Two leads, 3.2 and 2.5 mm thick with soft polyurethane jackets, pass through a hollow steel pivot in a robot's wrist. They twist and slide a little as the wrist swings ±125°. The steel bore must not chafe them.

The pivot's bore, from its outer shoulder inward:

- 12 mm wide for 8.5 mm
- then 13 mm wide for the last 1.5 mm, to the open inner end
- outside the shoulder, an 18 mm recess 7.5 mm deep

The liner must go in by hand from the outer side, stay in without glue, and come out for a change of leads. Both leads must pass with room to move. The leads are greased, and the place is dry. Make 200 a year.

Acetal slides well against cable jackets, springs back after bending and turns cleanly from rod. At 200 a year a mould isn't worth having.

The wall is 1 mm, which leaves a 10 mm bore for leads that measure 5.7 mm side by side. The body is 11.95 mm, free in the 12 mm bore. A 16 mm collar, 1.5 mm thick, stops it on the outer shoulder.

At the inner end a barb of 12.6 mm springs open in the wider last part of the pivot's bore. To get there it must close by 0.6 mm on the diameter, which is 1.9 mm of circumference. One slit, 2 mm wide along the whole length, gives just that. The same slit lets the bush be squeezed and drawn out again. The bore is chamfered at both ends, where the leads bend away. The leads also rub across the slit's two long edges at the bore as they twist. Left sharp, these edges could themselves chafe the jackets, so both are rounded to 0.3 mm.

CAD program (FreeCAD, mm):

```python
"""Wrist bush. z is its axis and runs outward. The pivot, here called a stub, has its inner end at z = 20 and its outer shoulder at z = 30."""

import math
import FreeCAD as App
import Part
from FreeCAD import Vector

BUSH_WALL, BUSH_BARB, BUSH_SLIT = 1, (0.3, 1.3), 2
BUSH_ROUND = 0.3  # of the slit's two long edges at the bore, which the leads rub across
STUB_PILOT = 40
WRIST_STUB_PILOT, WRIST_STUB_BORE = 26, 12

start, shoulder = 20, 30
end = shoulder + 1.5
bore, room = WRIST_STUB_BORE, WRIST_STUB_PILOT - 8
edge, barb_edge = 0.4, 0.3  # chamfers of the collar and of the thinner barb

r_barb = bore / 2 + BUSH_BARB[0]
r_groove = (bore - 0.05) / 2
r_collar = min(bore + 4, room - 1) / 2
r_bore = bore / 2 - BUSH_WALL


def bush():
    """Lines a stub's bore against chafing. It is slit, and springs open between its collar and its barb."""
    contour = [
        # outside
        (r_barb - barb_edge, start),
        (r_barb, start + barb_edge),
        (r_barb, start + BUSH_BARB[1]),
        (r_groove, start + BUSH_BARB[1]),
        (r_groove, shoulder),
        (r_collar - edge, shoulder),
        (r_collar, shoulder + edge),
        (r_collar, end - edge),
        (r_collar - edge, end),
        # bore
        (r_bore + edge, end),
        (r_bore, end - edge),
        (r_bore, start + barb_edge),
        (r_bore + barb_edge, start),
    ]
    points = [Vector(r, 0, z) for r, z in contour]
    profile = Part.Face(Part.makePolygon(points + points[:1]))
    return profile.revolve(Vector(0, 0, 0), Vector(0, 0, 1), 360)


def bush_slit():
    return Part.makeBox(STUB_PILOT, BUSH_SLIT, end - start + 2, Vector(0, -BUSH_SLIT / 2, start - 1))


piece = bush().cut(bush_slit())

# the slit is on +x, so its edges at the bore have the least x
x_edge = math.sqrt(r_bore ** 2 - (BUSH_SLIT / 2) ** 2)
slit_edges = [e for e in piece.Edges
              if isinstance(e.Curve, Part.Line) and abs(e.CenterOfMass.x - x_edge) < 0.01]

result = piece.makeFillet(BUSH_ROUND, slit_edges)
Part.show(result)
```
